Dirt must not fly out sideways under the wall of a sweeper's roller chamber. Please design the flexible seal that closes this gap.

The wall's lower edge is 12 mm above the floor. Two M4 screws enter the wall's inner face 21 mm above the floor, 60 mm to each side of a midpoint. A slot 18 mm wide, through which the roller is fitted, runs up from the wall's lower edge, its middle 3 mm forward of the midpoint. Outside the wall a bearing carrier covers the slot's upper part; the carrier's slanting lower edge crosses the slot 37 mm above the floor at the rear and 46 mm at the front. A steel strip, 162 mm long and 16 mm high, is centred on the screws and clamps the seal. Measured from the midpoint, other seals limit the room to 83 mm forward and 83 mm back.

Brush tips throw grit at up to 5.5 m/s, and factory floors carry traces of oil. The seal may leave at most 3 mm above a flat floor, but should not drag on it. 800 a year.

A flat rubber strip, 2 mm thick, does this without a moulding tool. NBR is chosen because it stands oil, and the shape is die cut in one stroke, holes included.

The length is 162 mm, the same as the clamping strip, which leaves 2 mm to the seal at each end. Except at its tongue, the rubber rises 8 mm above the screw line, level with the strip's top edge, and hangs 19 mm below it. Its lower edge is therefore 2 mm off the floor, inside the 3 mm limit and clear of a flat floor. Below the wall 10 mm of rubber is free to bend over a bump.

A plain strip does not close the roller's slot. It ends 29 mm above the floor, so a window 18 mm wide and 8 to 17 mm high stays open below the bearing carrier, and grit can fly out there. The seal's top edge therefore has a tongue 24 mm wide, centred on the slot and reaching 48 mm above the floor, 19 mm higher than the rest. It overlaps the wall by 3 mm on each side of the slot, and the carrier's lower edge by 2 mm at the front and 11 mm at the rear. Its roots are rounded to 2 mm, so that the rubber does not tear there. The tongue's middle lies 3 mm forward of the strip's; a seal fitted back to front would leave 3 mm of the slot's width open.

Two 4.5 mm holes, 120 mm apart, pass the M4 screws.

CAD program (CadQuery, mm):

```python
"""Side lip."""

import cadquery as cq

RUBBER = 2
SIDE_LIP_Z = 21
SIDE_LIP_L = 162
SIDE_LIP_HOLES = (-60, 60)
SLOT_X, TONGUE_W, TONGUE_Z = -3, 24, 48  # the roller's slot lies forward of the strip's middle; the tongue's top is above the floor
CLEARANCE = {3: 3.4, 4: 4.5, 5: 5.5, 6: 6.6, 8: 8.4}


def clamped_strip(above, below, t, length, holes):
    """A strip along one of the chamber's edges, with the holes for the lips' screws at y = 0."""
    return (
        cq.Workplane("XY")
        .center(0, (above - below) / 2)
        .rect(length, above + below)
        .extrude(t)
        .edges("|Z")
        .fillet(2)
        .faces(">Z")
        .workplane(origin=(0, 0, 0))
        .pushPoints([(x, 0) for x in holes])
        .hole(CLEARANCE[4])
    )


def make_side_lip():
    """Its tongue covers the roller's slot up to the bearing carrier"""
    strip = clamped_strip(8, SIDE_LIP_Z - 2, RUBBER, SIDE_LIP_L, SIDE_LIP_HOLES)
    tongue = (
        cq.Workplane("XY")
        .center(SLOT_X, (TONGUE_Z - SIDE_LIP_Z) / 2)
        .rect(TONGUE_W, TONGUE_Z - SIDE_LIP_Z)
        .extrude(RUBBER)
        .edges("|Z")
        .fillet(2)
    )
    # the tongue's roots
    return (
        strip.union(tongue)
        .edges("|Z")
        .filter(lambda edge: abs(edge.Center().y - 8) < 0.01 and abs(edge.Center().x - SLOT_X) < TONGUE_W)
        .fillet(2)
    )


result = make_side_lip()
```
